- Holds an optical reading head square to a scale on a vertical ram's left face.
- Datum: ram axis for x (right is plus); the carriage's machined front face for y, outward; the head's mid-height for z.
- The head, 30 high, 20 deep and 16 thick with its shim, sits with its back at x = -53, centred on y = 44.5. It then clears the scale by 1 mm.
- The head has M3 threads at z = ±9, entered from its back; screws M3 x 25.
- The carriage has M4 threads at x = -62, z = ±26.
- Free room: x from -100 to the head, z from -90 to 50.
- The head must come out from the front for its shim to be peeled.
- Any movement reads as error; the only load is the head's 25 g.
- 250 a year.

With 25 g to carry, strength doesn't matter. Stiffness and squareness do, because the head's gap is only 1 mm and any movement is read as travel.

The holder is a tee, milled from one block of 6061. A separate arm and foot would add a joint that can creep. The foot is 64 high, 18 wide and 8 thick, and lies on the carriage's machined face. The arm is 30 high and 18 thick and reaches 54.5 mm out, so it backs the whole head. The head's seat and the foot's face are cut in one clamping, which makes them square to each other.

Two M4 screws go in from the front, above and below the arm, so the holder lifts out with the head on it. The R6.5 corners between arm and foot stiffen the root, suit a normal cutter, and still clear the M4 heads by 1 mm. Two M3 screws pass through the arm's 18 mm into the head.

CAD program (CadQuery, mm):

```python
"""Z reader holder. x counts from the ram's axis; the carriage's front face lies at y = -88, with outward toward -y, and the head's mid-height at z = 140."""

import cadquery as cq

PAD_T = {80: 20, 60: 16, 40: 11, 30: 11}  # thickness by diameter
PAD_GAP, STUD_WALL = 4, 22  # from a pad's back to its carrier, and to the face that the locknut bears on
BEAM_D = 100
PLATE_T = STUD_WALL - PAD_GAP
CARRIAGE_FACE = BEAM_D / 2 + PAD_T[60] + STUD_WALL
RAM_W = 65
GUIDE_W = RAM_W + 2 * (PAD_T[40] + STUD_WALL)
RAM_Y = -CARRIAGE_FACE - GUIDE_W / 2
SENSE_GAP = 1
SCALE_T = 3
TRACK_FLOOR = 0.5
READER, Z_SCALE_Y, Z_READER_Z = (30, 20, 16), 21, 140
HOLDER_T = 8
CLEARANCE = {3: 3.4, 4: 4.5, 5: 5.5, 6: 6.6, 8: 9, 10: 11, 12: 13.5}
BOTH = (-1, 1)

READER_OFF = TRACK_FLOOR + SCALE_T + SENSE_GAP + READER[2]  # from the guideway

x, y, z = -RAM_W / 2 - READER_OFF, RAM_Y + Z_SCALE_Y, Z_READER_Z
step = -CARRIAGE_FACE - HOLDER_T
half = [(-CARRIAGE_FACE, 32), (step, 32), (step, READER[0] / 2), (y - READER[1] / 2, READER[0] / 2)]

holder = (
    cq.Workplane("YZ", origin=(x - PLATE_T, 0, 0))
    .polyline([(u, z + v) for u, v in half] + [(u, z - v) for u, v in half[::-1]])
    .close()
    .extrude(PLATE_T)
)

# inner corners, then the reader's end, then the flange's ends
holder = (
    holder.edges("|X")
    .edges(cq.selectors.BoxSelector((x - PLATE_T - 1, step - 1, z - 20), (x + 1, step + 1, z + 20)))
    .fillet(6.5)
)
holder = holder.faces("<Y").edges("|X").fillet(2)
holder = holder.faces("<Z or >Z").edges("|X").fillet(1)

# reader screws, M3
holder = (
    holder.faces(">X")
    .workplane(origin=(x, y, z))
    .pushPoints([(0, s * 9) for s in BOTH])
    .hole(CLEARANCE[3])
)

# holder screws, M4
holder = (
    holder.faces("<Y")
    .workplane(origin=(x - PLATE_T / 2, step, z))
    .pushPoints([(0, s * 26) for s in BOTH])
    .hole(CLEARANCE[4])
)

result = holder
```
